A hollow shaft has to join a belt pulley to the wave generator of a robot's tool drive, while a 28 mm sleeve with the tool's air lines turns inside it at another speed. From the pulley's rear face, the pulley (34 mm bore, two M3 set screws) covers 0 to 11 mm, two 35 x 47 x 7 ball bearings cover 15 to 29 mm, and the wave generator covers 29 to 49 mm, also with a 34 mm bore, which ends at 45 mm; a lip seal inside the generator starts there. Torque reaches about 1.7 N m and speed 4,400 rpm. Generator and bearings must not creep, and the pulley comes off for service. 300 shafts are made a year.

Space decides everything here. Between a 28 mm sleeve and 35 mm bearings only 3.5 mm of radius is left. A 29 mm bore keeps 0.5 mm of air round the sleeve and leaves walls of 2.5 to 3 mm. That is plenty: 1.7 N m twists the thinnest section with about 0.5 MPa.

The shaft is turned from 42CrMo4 tube. A 38.6 mm collar between pulley and bearings locates both. The bearing journal is ground to 35.01 mm for a light press. The generator's seat is ground to 34.06 mm, a firm press that needs no key, and as it is smaller than the journal, the bearings slide over it. The generator is pushed on up to the bearings and clamps them against the collar.

At the rear the seat is 33.96 mm, so the pulley slides off once its set screws are loose. The front ends at 44.5 mm, 0.5 mm short of the seal.

The part in CadQuery (millimetres):

```python
"""J6 shaft, along z with its front up; the pulley's rear face is at z = 33, not at 0."""

import cadquery as cq

LEAD_IN = 0.5
PLAY = 0.04
TIGHT = 0.06
JOURNAL_GRIP = 0.01
J6_BEARING = (35, 47, 7)
J6_INNER_SEAL = (28, 35, 4)
WRIST_FRONT = 46
NOSE_PLATE = 18
J6_TEETH = (33, 44)
J6_SHAFT_BORE = 29
J6_CAM_SEAT = 34
J6_CAM = (10, 18)
J6_FACE = WRIST_FRONT + NOSE_PLATE

J6_JOURNAL = (WRIST_FRONT + 2, WRIST_FRONT + 2 + 2 * J6_BEARING[2])
J6_INNER_SEAL_AT = J6_CAM[1] - J6_INNER_SEAL[2]  # in the cam's front, it keeps the reducer's grease out of the gap between shaft and sleeve
J6_JOURNAL_D, J6_CAM_D, J6_SHAFT_END = J6_BEARING[0] + JOURNAL_GRIP, J6_CAM_SEAT + TIGHT, J6_FACE + J6_INNER_SEAL_AT - 0.5
J6_SHAFT_PROFILE = [
    (J6_SHAFT_BORE / 2, J6_TEETH[0]),
    ((J6_CAM_SEAT - PLAY) / 2, J6_TEETH[0]),
    ((J6_CAM_SEAT - PLAY) / 2, J6_TEETH[1]),
    (J6_BEARING[0] / 2 + 1.8, J6_TEETH[1]),
    (J6_BEARING[0] / 2 + 1.8, J6_JOURNAL[0]),
    (J6_JOURNAL_D / 2, J6_JOURNAL[0]),
    (J6_JOURNAL_D / 2, J6_JOURNAL[1] - 0.5),
    (J6_CAM_D / 2, J6_JOURNAL[1]),
    (J6_CAM_D / 2, J6_SHAFT_END),
    (J6_SHAFT_BORE / 2, J6_SHAFT_END),
]

shaft = (
    cq.Workplane("XZ")
    .polyline(J6_SHAFT_PROFILE)
    .close()
    .revolve(360, (0, 0), (0, 1))
    .faces("<Z")
    .edges()
    .chamfer(LEAD_IN)
    .faces(">Z")
    .edges(cq.selectors.RadiusNthSelector(-1))
    .chamfer(LEAD_IN)
)

result = shaft
```
